This shell carries a dog's chest on an artificial right front leg. Datum: centre of the leg's mounting face, 180 mm above the floor.

- Chest: midline 84 mm to the left, 195 mm wide, breastbone 80 mm up, back 325 mm up. Leave 5 mm for a cushion below. The sound left leg must pass through.
- Leg flange below: 60 mm across, with a 20 × 3 mm spigot, and a 4 mm key 21 mm off centre, midway between two of four M4 screws on a 48 mm circle. The key is on the outer side; key, screws and their plate are turned 7 degrees clockwise, seen from above.
- The screws' threaded plate: 46 mm wide, 59 long, 6 thick, its underside 7 mm up, entering from behind.
- Three strap pins a side: 5 mm, heads 9 mm, 276 mm up, 88 mm from the midline, 42 mm apart, the first 5 mm behind the datum, pointing outward and 32 degrees up.
- Edge trims grip 3 mm sheet.
- Wear pad, 46 × 44 mm, under the breastbone.
- Loads: 430 N upward, 150 N sideways with 27 N m at the face, 5 N m of twist about the leg, 130 N a strap.
- Sides spread at least 52 mm for entry.
- Rain and sweat; flanks need air.
- 200 a year, each to its own scan.

No two shells are alike, so I print them in PA12 without tooling and vapour-polish them against sweat. Cradle and column are one piece, which avoids a bolted joint in a thin wall.

The wall is 3.2 mm at the breastbone, where the weight lands, and thins to 2.5 mm in the sides so that they can spread. Over the column's hollow and in the window's recess it is 0.3 mm less. The column is 77 mm across at its base with a 2.8 mm wall. At the hollow's floor, 17 mm up, the bending is 30 N m; over 12,100 mm³ that is 2.5 MPa. A 20 mm blend joins it to the cradle.

The floor has a slot for the threaded plate with 0.6 mm of play, and blind screw holes, so no water follows the screws up into the hollow. A window in the outer wall lets the powder out, and a 10 × 5 mm drain on the inner side lets rain out.

Each strap pin gets a flat 15 mm boss, with a pocket that sinks its head below the skin's side. Vents pierce both flanks, with their inner edges rounded to 1 mm.

The part in build123d (millimetres):

```python
"""Socket. The chest cradle and its hollow column, in one piece.

The origin is on the floor, 180 mm under the brief's datum. The dog faces -y, and its left is +x.
"""

import functools
from build123d import *

UPRIGHT = (Align.CENTER, Align.CENTER, Align.MIN)
HANGING = (Align.CENTER, Align.CENTER, Align.MAX)
LEAD_IN = 0.6
PRINT_PLAY = 0.6  # on a diameter or a width
M4_CLEAR = 4.5
ADAPTER_Z, ADAPTER_HEIGHT, ADAPTER_TURN = 122, 58, -7
SCREW_CIRCLE = 48
SPIGOT_D, SPIGOT_HEIGHT, KEY_D, KEY_X = 20, 3, 4, -21
BASE_Z = ADAPTER_Z + ADAPTER_HEIGHT
MIDLINE = 84
BLEND_R, BASE_R, EDGE_R = 20, 6, 1
WING_WALL, BREAST_WALL, WALL_BLEND_Z, COLUMN_WALL = 2.5, 3.2, (300, 380), 2.8
RIB = [(0, 1), (0.23, 0.97), (0.45, 0.885), (0.65, 0.75), (0.82, 0.56), (0.94, 0.34), (1, 0.08), (0.985, -0.14), (0.92, -0.34),
       (0.815, -0.53), (0.685, -0.69), (0.535, -0.83), (0.38, -0.94), (0.2, -0.995), (0, -1)]
CHEST = [(-100, 26, 328, 366, 402), (-96, 47, 298, 371, 434), (-87, 65, 272, 378, 462), (-72, 81, 256, 385, 484),
         (-50, 93, 251, 390, 498), (-25, 99, 251, 393, 505), (2, 101, 251, 394, 507), (29, 101, 251, 394, 507),
         (56, 101, 251, 394, 507), (83, 101, 252, 394, 507), (110, 101, 255, 394, 507), (137, 101, 260, 394, 507)]
COLUMN = [(BASE_Z, -38, 39, -38.5, 38.5, 2), (208, -37, 49, -41, 41, 2), (236, -36, 60, -45, 44, 2), (264, -35, 74, -52, 48, 2.05),
          (292, -34.5, 92, -62, 53, 2.1), (320, -34, 110, -73, 58, 2.2), (348, -33.5, 124, -80, 63, 2.35), (376, -32, 130, -79, 67, 2.5),
          (402, -28, 126, -69, 69, 2.7), (426, -17, 110, -50, 65, 2.8), (446, 2, 88, -25, 55, 2.8)]
RIM = [(0, -97, 302), (22, -95, 307), (43, -91, 324), (59, -86, 346), (72, -78, 373), (82, -65, 402), (85, -48, 426), (83, -31, 446),
       (77, -17, 461), (73, -2, 468), (73, 22, 468), (73, 50, 468), (73, 80, 468), (74, 100, 467), (81, 110, 455), (93, 107, 432),
       (101, 102, 398), (96, 90, 355), (82, 88, 318), (58, 90, 282), (30, 92, 258), (0, 93, 253)]
LEG_HOLE = [(35, -46, 259), (36, -64, 267), (46, -73, 287), (59, -75, 312), (73, -69, 342), (88, -52, 370), (98, -18, 382),
            (99, 16, 366), (88, 34, 332), (67, 34, 294), (46, 18, 266), (36, -16, 259)]
WINDOW = [(24, 447), (-4, 439), (-28, 426), (-50, 407), (-61, 387), (-54, 371), (-32, 371), (-5, 379), (22, 390), (39, 408), (40, 430)]
WINDOW_SINK, BEAD_R, BEAD_SPAN = 0.3, 2, (0.12, 0.95)  # the bead's span in shares of the window's outline
FLOOR_SEAM = [(-30, 16, 338), (-34, -15, 342), (-31, -33, 343), (-26, -44, 342), (-18, -55, 336), (-8, -62, 324), (2, -64, 312), (11, -63, 300),
              (29, -57, 276), (47, -53, 259), (56, -48, 254)]
SEAM_R = 1.2
RIGHT_VENTS = [(-35, 395, 29, 23, 35), (16, 409, 29, 19, 15), (5, 378, 32, 19, 0), (-14, 421, 19, 11, 25), (21, 433, 25, 17, 0), (78, 413, 20, 26, 0)]
LEFT_VENTS = [(-22, 416, 24, 20, 0), (14, 420, 24, 22, 0), (48, 412, 22, 24, 0), (78, 413, 20, 26, 0), (66, 372, 22, 26, 0)]
PLATE_T, PLATE_WIDTH, PLATE_TAIL, PLATE_CORNER, TIP_ROOM, PLATE_ROOF = 6, 46, 36, 7, 2, 2
FLOOR_T = 7
DRAIN_WIDTH, DRAIN_HEIGHT, DRAIN_Y = 10, 5, 8  # lets the rain that comes in by the window out on the inner side, clear of the plate's slot
HOLLOW_Z = BASE_Z + FLOOR_T + PLATE_T + TIP_ROOM + PLATE_ROOF
PAD_Z, PAD_T, PAD_WIDTH, PAD_AT = 250, 5, 46, (MIDLINE + 2, -47)
PAD_LENGTH, PAD_CORNER = 44, 20
RIM_TRIM = (1.5, 2, 4)
STRAP_Y, STRAP_PITCH, STRAPS = 5, 42, 3
POST_OUT, POST_Z, TAB_LEAN = 87.7, 456, 32  # the middle of a boss's face: from the midline, over the floor, degrees from upright
BOSS_D, BOSS_T, POST_SEAT, POST_POCKET = 15, 4.7, 3.4, 9.6
POST_HOLE = 5.4
MOUNT = Pos(0, 0, BASE_Z) * Rot(0, 0, ADAPTER_TURN)
TAB_PLACE = Pos(-POST_OUT, 0, 0) * Rot(0, TAB_LEAN - 90, 0)


def skin(rings):
    """A smooth solid through closed rings of points."""
    return Solid.make_loft([Wire(Edge.make_spline(r, periodic=True, parameters=list(range(len(r) + 1)))) for r in rings])


def wall_at(z):
    """The cradle is stout at the breastbone and thin in the wings."""
    low, high = WALL_BLEND_Z
    return BREAST_WALL + (WING_WALL - BREAST_WALL) * min(max((z - low) / (high - low), 0), 1)


def chest_rings():
    ring = RIB + [(-across, up) for across, up in RIB[-2:0:-1]]
    return [[Vector(MIDLINE + half * across, y, mid + up * (top - mid if up > 0 else mid - bottom)) for across, up in ring]
            for y, half, bottom, mid, top in CHEST]


@functools.cache
def chest():
    """The outside of the cradle, closed all round."""
    return skin(chest_rings())


@functools.cache
def chest_face():
    return chest().faces().sort_by(SortBy.AREA)[-1]


def on_chest(point):
    """The nearest point of the cradle's outside, and the way out there."""
    spot = chest_face().closest_points(point)[0]
    return spot, chest_face().normal_at(spot)


def flat_ended(rings, front, rear):
    """A solid through rings of points, the first and last of which are laid flat at these y."""
    for end, y in ((0, front), (-1, rear)):
        rings[end] = [Vector(p.X, y, p.Z) for p in rings[end]]
    return skin(rings)


@functools.cache
def within_chest(depth):
    """The body that lies depth(z) under the cradle's outside."""
    rings = [[p - chest_face().normal_at(p) * depth(p.Z) for p in ring] for ring in chest_rings()]
    return flat_ended(rings, CHEST[0][0] + depth(CHEST[0][3]), CHEST[-1][0] - BREAST_WALL)


def column(rows, wall=0):
    """The column's outside or, with a wall, the room within it."""
    rings = []
    for z, x0, x1, y0, y1, fullness in rows:
        ways = [Vector(1, 0).rotate(Axis.Z, angle) for angle in range(0, 360, 15)]
        ways = [w / (abs(w.X) ** fullness + abs(w.Y) ** fullness) ** (1 / fullness) for w in ways]
        rings.append([Vector((x0 + x1) / 2 + ((x1 - x0) / 2 - wall) * w.X, (y0 + y1) / 2 + ((y1 - y0) / 2 - wall) * w.Y, z) for w in ways])
    return skin(rings)


def edge_spots(points, back=0, step=12):
    """Evenly spaced points of the cradle's outside along a closed edge, or so far back from it, each with its way out."""
    line = Edge.make_spline([on_chest(p)[0] for p in points], periodic=True)
    count = round(line.length / step)
    spots = [on_chest(line @ (k / count)) for k in range(count)]
    return [on_chest(spot + out.cross(line % (k / count)) * back) for k, (spot, out) in enumerate(spots)]


def rail(spots, height):
    """The closed line that runs so high over the spots."""
    return Edge.make_spline([p + out * height for p, out in spots], periodic=True, parameters=list(range(len(spots) + 1)))


def rim(back=0):
    """The nylon's edge from the belly round both wings, or a line so far back from it."""
    line = [(MIDLINE + out, y, z) for out, y, z in RIM[::-1]] + [(MIDLINE - out, y, z) for out, y, z in RIM[1:-1]]
    return edge_spots(line, RIM_TRIM[1] + back)


def leg_hole(back=0):
    """The nylon's edge round the sound leg, or a line so far back from it."""
    return edge_spots([(MIDLINE + out, y, z) for out, y, z in LEG_HOLE], back)


def trim_band(spots, reach=6):
    """A band that stands square through the cradle's wall along a closed line."""
    return Face.make_surface_from_curves(rail(spots, -reach), rail(spots, reach))


def trimmed(solid, band):
    """What the band leaves on the column's side."""
    return min(solid.split(band, Keep.ALL), key=lambda s: s.bounding_box().min.Z)


def side_plane(side, y, z):
    """The plane that touches the right (-1) or left (1) wing at y, z."""
    spot = max((hit[0] for hit in chest_face().find_intersection_points(Axis((MIDLINE, y, z), (side, 0, 0)))), key=lambda p: side * p.X)
    out = chest_face().normal_at(spot)
    return Plane(spot, x_dir=Vector(0, 1, 0) - out * out.Y, z_dir=out)


def strap_places():
    """Where each strap's pieces stand: the dog's midline at the height of the posts."""
    return [Pos(MIDLINE, STRAP_Y + k * STRAP_PITCH, POST_Z) for k in range(STRAPS)]


def both_sides(right):
    """The six places of a fitting that sits at right on the right end of a strap."""
    return [strap * Rot(0, 0, turn) * right for strap in strap_places() for turn in (0, 180)]


def screw_circle():
    return PolarLocations(SCREW_CIRCLE / 2, 4, start_angle=45)


def plate_outline(play=0):
    with BuildSketch() as outline:
        with Locations((0, -(PLATE_WIDTH + play) / 2)):
            Rectangle(PLATE_WIDTH + play, 2 * PLATE_TAIL, align=(Align.CENTER, Align.MIN))
        fillet(outline.vertices().group_by(Axis.Y)[0], PLATE_CORNER)
    return outline.sketch


def bead(spots, radius):
    """A round bead along points of the socket's outside, half sunk in it; its ends run out into the wall."""
    depths = [radius + 2 * WINDOW_SINK, *[WINDOW_SINK] * (len(spots) - 2), radius + 2 * WINDOW_SINK]
    path = Edge.make_spline([spot - out * depth for (spot, out), depth in zip(spots, depths)])
    with BuildPart() as cord:
        with BuildSketch(Plane(path @ 0, z_dir=path % 0)):
            Circle(radius)
        sweep(path=path)
    return cord.part


def window_bead(outside, steps=32):
    """The round rim of the window."""
    line = Edge.make_spline([Vector(-MIDLINE, y, z) for y, z in WINDOW], periodic=True).trim(*BEAD_SPAN)
    return bead([outside.find_intersection_points(Axis(line @ (k / steps), (1, 0, 0)))[0] for k in range(steps + 1)], BEAD_R)


def seam_bead(outside, steps=24):
    """The seam across the column."""
    line, spots = Edge.make_spline([Vector(p) for p in FLOOR_SEAM]), []
    for k in range(steps + 1):
        face = outside.faces().sort_by_distance(line @ (k / steps))[0]
        spot = face.closest_points(line @ (k / steps))[0]
        spots.append((spot, face.normal_at(spot)))
    return bead(spots, SEAM_R)


with BuildPart() as hollow:
    add(column(COLUMN[:-1], COLUMN_WALL))
    split(bisect_by=Plane.XY.offset(HOLLOW_Z))
    with BuildSketch(Plane.YZ.offset(-MIDLINE / 2)):
        with BuildLine():
            Spline(*WINDOW, periodic=True)
        make_face()
    extrude(amount=MIDLINE)
    add(within_chest(lambda z: WINDOW_SINK), mode=Mode.SUBTRACT)

with BuildPart() as socket:
    add(chest())
    add(column(COLUMN))
    fillet(socket.edges(Select.NEW), BLEND_R)
    fillet(socket.edges().sort_by(Axis.Z)[0], BASE_R)

    # flat seat for the chest pad
    with BuildSketch(Plane.XY.offset(PAD_Z)):
        with Locations(PAD_AT):
            RectangleRounded(PAD_WIDTH, PAD_LENGTH, PAD_CORNER)
    extrude(amount=2 * PAD_T)

    window_rim = window_bead(socket.part)
    add(seam_bead(socket.part))
    add(hollow.part.solids().sort_by(SortBy.VOLUME)[-1], mode=Mode.SUBTRACT)
    add(window_rim)
    add(within_chest(wall_at), mode=Mode.SUBTRACT)

    # vents, rounded on the skin's side
    for side, vents in ((-1, RIGHT_VENTS), (1, LEFT_VENTS)):
        for y, z, length, height, slant in vents:
            with BuildSketch(side_plane(side, y, z).offset(WINDOW_SINK)):
                Ellipse(length / 2, height / 2, rotation=slant)
    extrude(amount=-3 * WING_WALL, mode=Mode.SUBTRACT)
    fillet([e for e in socket.edges(Select.NEW) if chest_face().distance_to(e @ 0.5) > WING_WALL - WINDOW_SINK], EDGE_R)

    # a flat boss for each strap tab, and a pocket for the post's head on the skin's side
    with Locations(*both_sides(TAB_PLACE)):
        Cylinder(BOSS_D / 2, BOSS_T, align=HANGING)
        Cylinder(POST_HOLE / 2, 2 * BOSS_T, mode=Mode.SUBTRACT)
    with Locations(*both_sides(TAB_PLACE * Pos(0, 0, -POST_SEAT))):
        Cylinder(POST_POCKET / 2, BOSS_T, align=HANGING, mode=Mode.SUBTRACT)
    fillet(socket.edges(Select.NEW).filter_by(GeomType.BSPLINE), EDGE_R)

    # the floor: slot for the backing plate, blind holes for the screws, seats for the spigot and the key, and a drain
    with BuildSketch(Plane(MOUNT).offset(FLOOR_T)):
        add(plate_outline(PRINT_PLAY))
    extrude(amount=PLATE_T + PRINT_PLAY, mode=Mode.SUBTRACT)
    with Locations(MOUNT), screw_circle():
        Cone(M4_CLEAR / 2 + LEAD_IN, M4_CLEAR / 2, LEAD_IN, align=UPRIGHT, mode=Mode.SUBTRACT)
        Cylinder(M4_CLEAR / 2, FLOOR_T + PLATE_T + TIP_ROOM, align=UPRIGHT, mode=Mode.SUBTRACT)
    for x, d in ((0, SPIGOT_D + PRINT_PLAY), (KEY_X, KEY_D + PRINT_PLAY)):
        with Locations(MOUNT * Pos(x, 0, 0)):
            Cylinder(d / 2, SPIGOT_HEIGHT + PRINT_PLAY, align=UPRIGHT, mode=Mode.SUBTRACT)
            Cone(d / 2 + LEAD_IN, d / 2, LEAD_IN, align=UPRIGHT, mode=Mode.SUBTRACT)
    with BuildSketch(Plane.YZ):
        with Locations((DRAIN_Y, HOLLOW_Z)):
            RectangleRounded(DRAIN_WIDTH, DRAIN_HEIGHT, EDGE_R, align=(Align.CENTER, Align.MIN))
    extrude(amount=2 * PLATE_TAIL, mode=Mode.SUBTRACT)

    # the opening for the sound leg, then neckline, wing tops and rear edge; both rounded under their trims
    for line in (leg_hole(), rim()):
        add(trimmed(socket.solid(), trim_band(line)), mode=Mode.REPLACE)
        spot, out = line[0]
        cut_face = socket.faces().sort_by_distance(spot - out * EDGE_R)[0]
        fillet([e for e in cut_face.edges() if e.length > 2 * BREAST_WALL], EDGE_R)

result = socket.part
```
